Carrying a loaded drum case puts its whole weight on the hinged loop of the handle, which is to be designed here without its soft grip.

All sizes are from the middle of the pivot axis:
- A plate on the case holds the loop's two ends under a hump that is 61 mm long and leaves 4 mm above the axis.
- A strap, 38 mm wide, passes between the ends.
- Beyond the hump the plate is notched, from 30.5 mm outward, for the legs. The notch edge 3.3 mm ahead of the axis stops them upright.
- A grip, 83 mm long and 17 mm thick, is moulded round the crossbar. Folded, it should end about level with the case's back, 72 mm away.
- Worst pull: 400 N, spread along the grip, in line with the legs.
- Wet pavements and road salt.
- Quantity: 5,000 a year.

The strap has to pass between the ends, so there is no through axle and the loop stays open: two short ends turn inward under the plate and stop 40 mm apart, 1 mm clear of the strap on each side.

I bend it from 6.5 mm S355 rod and coat it. The rod's radius of 3.25 mm fits under the hump and meets the stop edges as the legs come upright. The legs start at ±35.5 mm, inside the notches, and spread to ±51.5 mm at the top. After bends of 7.5 mm radius, that leaves a straight crossbar just long enough for the 83 mm grip. At 64 mm high, the folded grip ends about level with the back.

Each side carries 200 N. If an end bears only at its tip, the top bend has a lever of 31.5 mm: 6,300 N mm over 27 mm³ is 233 MPa in a straight rod. So tight a bend raises that about 1.5 times on its inside, to some 350 MPa, against a yield of 355 MPa. It holds, but with almost nothing in hand there.

The legs are left spread at first, and pressed shut once the ends are in the plate.

CAD program (CadQuery, mm):

```python
"""Bail."""

import cadquery as cq

ROD, ROD_BEND_R = 6.5, 7.5
ROD_GAP = 40
BAIL_FOOT = 71
BAIL_TOP = 103
BAIL_H = 64
BAIL_POINTS = [(ROD_GAP / 2, 0), (BAIL_FOOT / 2, 0), (BAIL_TOP / 2, BAIL_H), (-BAIL_TOP / 2, BAIL_H), (-BAIL_FOOT / 2, 0), (-ROD_GAP / 2, 0)]

path = cq.Wire.makePolygon([cq.Vector(x, y, 0) for x, y in BAIL_POINTS]).fillet(ROD_BEND_R)

bail = (
    cq.Workplane("YZ", origin=(ROD_GAP / 2, 0, 0))
    .circle(ROD / 2)
    .sweep(path)
)

result = bail
```
